When a tap changer goes on through its middle position, a pin on the dial wheel must throw the change-over selector through 32° and then let go of it; this lever passes the motion on. It swings on a 49.94 mm journal between a shoulder 0.5 mm above a base plate and a circlip 8.2 mm higher. The dial wheel's axis is 108 mm away, its 10 mm pin sits at radius 66, reaches down to 1 mm above the plate and turns 36° a step, and the wheel itself runs 13 mm above the plate. Opposite the dial the lever carries, at radius 135, the M10 stud of a 16 mm pin that hangs through a slot in the plate and, 93 mm below the plate's top, meets an estimated 17 N m of drag, and at radius 100 an M10 ball plunger for two detents in the plate, 16° either side of the middle. The dial turns nine steps each way; should the motor drive's limit switches fail there, its pin must be stopped by the back of the lever about 16° further on, while the hanging pin bears on the end of its slot. The dial wheel then pushes with up to 144 N m (5 N m at the drive's input shaft, geared up 16.5 and then 1.75 times, losses left out). It works in oil at up to 100 °C, and 300 are needed a year.

The lever moves in one plane, so it is a flat plate, laser-cut from 10 mm 42CrMo4 and ground on both faces to 8, with its holes finished afterwards. Rolled plate of 8 mm can be several tenths too thick, and the circlip leaves only 0.2. A heat-treatable steel suits the prongs, because the dial's pin slides along them under load.

The mouth is 46° wide. At rest the lever stands 16° off the middle, which puts the nearer prong's edge 7° from the line to the dial. The pin, 42 mm from the lever's axis there, takes up 6.8° and just fits. It then pushes that prong round by 32°. The prongs end 62.4 mm from the axis, so that the pin slides off the tip when the throw is complete.

At the tip 17 N m means 272 N. On a prong 12 wide that bends the root with 272 × 28 / 192 = 40 MPa. The overrun is the harder case. The dial's pin meets the prong's back 27° off square and presses on it with 144 / (0.066 × cos 27°) = 2450 N, 14.5 mm beyond the hub: 2450 × 14.5 / 192 = 185 MPa. 42CrMo4 yields at about 400 MPa even when annealed, so the prong holds.

The hub is 68 across with a bore of 50, and clears the pin by 3 mm. The tail tapers from 52 to 26 toward the hanging pin, where the force of the drag is only 17 / 0.135 = 126 N. It acts 97 mm below the middle of the lever's thickness, so it also twists the tail with 12 N m; beside the plunger's hole that makes about 35 MPa, which is harmless. In the overrun the end of the slot presses on the hanging pin with 2450 × 48.5 / 135 = 880 N, close under the lever. Where the tail leaves the hub it is 46 wide, and that bends it with 880 × 101 / 2820 = 32 MPa, so the tail holds too.

The part in CadQuery (millimetres):

```python
"""Selector fork. The dial's pin stands in its mouth at the middle position, and slides off a prong once it has thrown it."""

import math
import cadquery as cq

PLUNGER_SIZE = (10, 19, 6, 2)  # thread, length, ball, stroke
THROW = 32  # degrees from plus to minus
ARM_R = 135
ARM_STUD = (10, 20)
SLOT_PLAY = 0.6
DIAL_R = 108
DIAL_PIN_R = 66
PEG_D = 10
FORK_T = 8
FORK_MOUTH = 46
DETENT_R = 100
FORK_HUB_R = 34
FORK_BORE_R = 25
PRONG_W = 12


def polar(r, az, *rest):
    return (r * math.cos(math.radians(az)), r * math.sin(math.radians(az)), *rest)


along, across = polar(DIAL_R, (FORK_MOUTH + THROW) / 2)
prong = along - math.sqrt((DIAL_PIN_R + (PEG_D + SLOT_PLAY) / 2) ** 2 - across**2)

arm = (
    cq.Workplane("XY")
    .polyline([(0, -26), (0, 26), (-ARM_R - 14, 13), (-ARM_R - 14, -13)])
    .close()
    .extrude(FORK_T)
    .edges("|Z and <X")
    .fillet(11)
)
fork = cq.Workplane("XY").circle(FORK_HUB_R).extrude(FORK_T).union(arm)
for side in (1, -1):
    fork = fork.union(
        cq.Workplane("XY")
        .transformed(rotate=(0, 0, side * FORK_MOUTH / 2))
        .center(prong / 2, side * PRONG_W / 2)
        .rect(prong, PRONG_W)
        .extrude(FORK_T)
    )

# the corners where the arm and the prongs leave the hub
fork = (
    fork.edges("|Z")
    .filter(lambda e: abs(math.hypot(e.Center().x, e.Center().y) - FORK_HUB_R) < 0.01 and abs(e.Center().y) > 1)
    .fillet(4.2)
)

result = (
    fork.faces(">Z")
    .workplane(origin=(0, 0, 0))
    .hole(2 * FORK_BORE_R)
    .pushPoints([(-ARM_R, 0)])
    .hole(ARM_STUD[0] + 0.2)
    .pushPoints([(-DETENT_R, 0)])
    .hole(PLUNGER_SIZE[0])
)
```
